To bring a drone down, a servo draws a pin and the parachute lid flies off. One part must guide that pin and also lead the front of the lid.

Datum: the pin's axis, at the rear face of a 6 mm plywood wall.
- The wall has a 12.8 mm hole on the axis and two 4.5 mm holes at ±20 mm, 6 mm below it, for M3 bolts.
- The pin is 5 mm stainless steel, PTFE-coated. It comes from the front and slides 20 mm.
- The lid bears up on it with 100 N, 29 mm behind the datum.
- The lid's spine is a 2 mm plate on the midplane. Its front edge stands 24 mm behind the datum, but from 8 mm above the axis upward it reaches forward to 17 mm. It leaves upward and aft at 45°.
- A slot in the spine rides on a 4 × 10 mm cross pin, 37 mm behind the datum and 18 mm below the axis.
- It must work dry, from −20 °C.
- 60 a year.

A tube, a flange and a fork have to keep their places to each other, so I make them one piece. Printed PA12 does that without tooling and slides dry on the coated pin.

The tube is 12 mm across and passes through the wall. It is 28 mm long and ends 2 mm short of the spine, so the 100 N load overhangs it by only 7 mm. The reactions are then 125 and 25 N. The bore is 5.3 mm, with a small countersink where the pin enters.

A 3 mm flange, 54 × 30 mm, spreads the two bolts' load on the plywood.

Behind it a 10 mm thick fork holds the cross pin, glued into a 4.2 mm hole, in an eye of 6.5 mm radius. Its slot is 2.6 mm wide, which gives the spine 0.3 mm a side, and flares to catch the plate as the lid is put back. The plate's leading corner, which ends up 24 mm behind the datum and 28 mm below the axis, comes in at 45° and meets the eye 40 mm behind the datum. A flare that opened straight aft would only begin there and leave the corner 0.3 mm a side. So the flare opens upward and aft at 45°, from 3 mm off the cross pin's axis, and widens by 0.5 mm a side per mm. Where the corner meets it, it is 3.2 mm deep, which gives 0.3 + 1.6 = 1.9 mm a side.

CAD program (OpenSCAD, mm):

```openscad
// Latch guide. x runs to port, y aft from the drone's nose, z up; the brief's datum lies at x = 0, y = 968, z = 188. The hook frame is the plywood wall, and the hatch is the lid.

$fn = 96;
eps = 0.01;

THICK_PLY = 6;
M3_CLEAR = 3.4;

HOOK_FRAME_Y = 962;
HOOK_FRAME_BACK = HOOK_FRAME_Y + THICK_PLY;
LATCH_Z = 188;
LATCH_D = 5;
LATCH_BOLT_X = 20;
LATCH_BOLT_Z = 182;
GUIDE_D = 12;
GUIDE_END_Y = 990;
SPINE = 2;
FORK_PIN_AT = [1005, 170];
FORK_PIN_D = 4;
FORK = 10;
SLOT_ANGLE = 45;  // the hatch leaves upward and aft

FOOT_THICK = 3;
y = FORK_PIN_AT[0];
z = FORK_PIN_AT[1];
gap = SPINE / 2 + 0.3;

// The plane of a frame: sketch x is x, sketch y is z, and it faces the nose.
module across(y) {
    translate([0, y, 0]) rotate([90, 0, 0]) children();
}

module latch_foot() {
    difference() {
        translate([0, LATCH_BOLT_Z])
            offset(r = 5) square([2 * LATCH_BOLT_X + 4, 20], center = true);
        for (x = [-LATCH_BOLT_X, LATCH_BOLT_X])
            translate([x, LATCH_BOLT_Z]) circle(d = M3_CLEAR);
    }
}

// the fork that leads the hatch's spine
module fork_profile() {
    difference() {
        union() {
            polygon([
                [HOOK_FRAME_BACK, LATCH_Z],
                [HOOK_FRAME_BACK, z - 3],
                [y, z - 6],
                [y, z + 6],
                [GUIDE_END_Y, z + 10],
                [GUIDE_END_Y, LATCH_Z]
            ]);
            translate(FORK_PIN_AT) circle(r = 6.5);
        }
        translate(FORK_PIN_AT) circle(r = FORK_PIN_D / 2 + 0.1);
    }
}

module spine_slot() {
    translate([-gap, GUIDE_END_Y, 0])
        cube([2 * gap, y + 7 - GUIDE_END_Y, LATCH_Z]);
    // the flare faces the spine as it comes in
    translate([0, y, z]) rotate([SLOT_ANGLE, 0, 0])
        linear_extrude(height = 14, center = true)
            polygon([[-gap, 3], [gap, 3], [gap + 2, 7], [-gap - 2, 7]]);
}

module latch_hole() {
    sink_r = LATCH_D / 2 + 0.8;
    across(HOOK_FRAME_Y) translate([0, LATCH_Z, 0]) {
        translate([0, 0, -60])
            cylinder(h = 60 + eps, r = LATCH_D / 2 + 0.15);
        translate([0, 0, -sink_r])
            cylinder(h = sink_r + eps, r1 = 0, r2 = sink_r + eps);
    }
}

difference() {
    union() {
        across(HOOK_FRAME_BACK + FOOT_THICK)
            linear_extrude(height = FOOT_THICK) latch_foot();
        across(GUIDE_END_Y) translate([0, LATCH_Z, 0])
            cylinder(h = GUIDE_END_Y - HOOK_FRAME_Y, d = GUIDE_D);
        rotate([90, 0, 90])
            linear_extrude(height = FORK, center = true) fork_profile();
    }
    spine_slot();
    latch_hole();
}
```
